After years of use the thread of a micrometer gets loose, and the user must be able to close it by 0.2 mm on diameter. Design the nut that does it; we need 4,000 a year.

It works on the slit tail of a fixed barrel. Measured forward from the tail's end, the first 4 mm are a cone, 8.6 mm growing to 9.3 mm. Then follows an M10 x 0.5 outer thread up to 8.9 mm, and a relief of 9.3 mm diameter up to 10 mm, where a plain 10 mm collar ends the nut's travel. A snap ring begins 10.9 mm from the end, and your nut must stay clear of it after all its travel. It may not stand out behind the tail, where the thimble stops. The thimble turns around it with a 12.6 mm bore.

The user reaches it from the front with a flat hook spanner 0.91 mm thick, whose lug is 1.2 mm wide and reaches in to 5.4 mm from the axis. Oil is always present.

Moving a matching cone along the tail closes all four slit parts together. The tail narrows by 0.7 mm over 4 mm, so 1.3 mm of travel closes it by 0.23 mm. One turn moves the nut 0.5 mm and closes the thread by 0.09 mm, fine enough to set by feel.

The nut is 8.5 mm long and 12.1 mm across, which leaves 0.25 mm all round inside the thimble. The front 4.5 mm carry the M10 x 0.5 thread, nine pitches. The last 1.5 mm are the cone, 8.9 to 8.6 mm. Between them an undercut of 10.1 mm gives the tap room to run out.

A slot 1.8 mm wide and 1.2 mm deep crosses the front face, so the spanner's lug finds it on either side. Free-cutting steel 11SMnPb30 suits this small turned and tapped part, and blackening with the oil keeps rust off.

The model, in CadQuery:

```python
"""Adjusting nut. X is its axis, with 0 on its front face and the tail's end toward +X.

TAIL_X, CONE_X and ADJUSTER_X are places on the barrel, counted from the barrel's front end.
"""

import cadquery as cq

BARREL_L = 55
TAIL_D = 10
TAIL_L = 10
CONE_L, CONE_D = 4, (9.3, 8.6)
ADJUSTER_D, ADJUSTER_L, TAKE_UP = 12.1, 8.5, 1.3  # its travel closes the barrel's slit tail by 0.23
UNDERCUT, SPANNER_SLOT = (4.5, 2.5, 10.1), (1.8, 1.2)  # from, width, diameter; width and depth in the front face
TAIL_X = BARREL_L - TAIL_L
CONE_X = BARREL_L - CONE_L
ADJUSTER_X = TAIL_X + TAKE_UP


def band(x0, x1, d, front=0, rear=0):
    """One diameter of a profile, with a chamfer at either end."""
    r = d / 2
    return ([(x0, r - front)] if front else []) + [(x0 + abs(front), r), (x1 - abs(rear), r)] + ([(x1, r - rear)] if rear else [])


def section(outside, inside):
    """The half section between an outer and an inner profile."""
    return cq.Workplane("XY").polyline(inside + outside[::-1]).close()


def cone_d(x):
    """Diameter of the barrel's cone at x of the adjusting nut."""
    return CONE_D[0] + (CONE_D[1] - CONE_D[0]) * (ADJUSTER_X + x - CONE_X) / CONE_L


ADJUSTER = band(0, ADJUSTER_L, ADJUSTER_D, 0.2, 0.2)
ADJUSTER_CONE = [(x, cone_d(x) / 2) for x in (UNDERCUT[0] + UNDERCUT[1], ADJUSTER_L)]

nut = (
    section(ADJUSTER, band(0, UNDERCUT[0], TAIL_D) + band(UNDERCUT[0], ADJUSTER_CONE[0][0], UNDERCUT[2]) + ADJUSTER_CONE)
    .revolve(360, (0, 0, 0), (1, 0, 0))
    .cut(cq.Workplane("XY").box(2 * SPANNER_SLOT[1], 2 * ADJUSTER_D, SPANNER_SLOT[0]))
)

result = nut
```
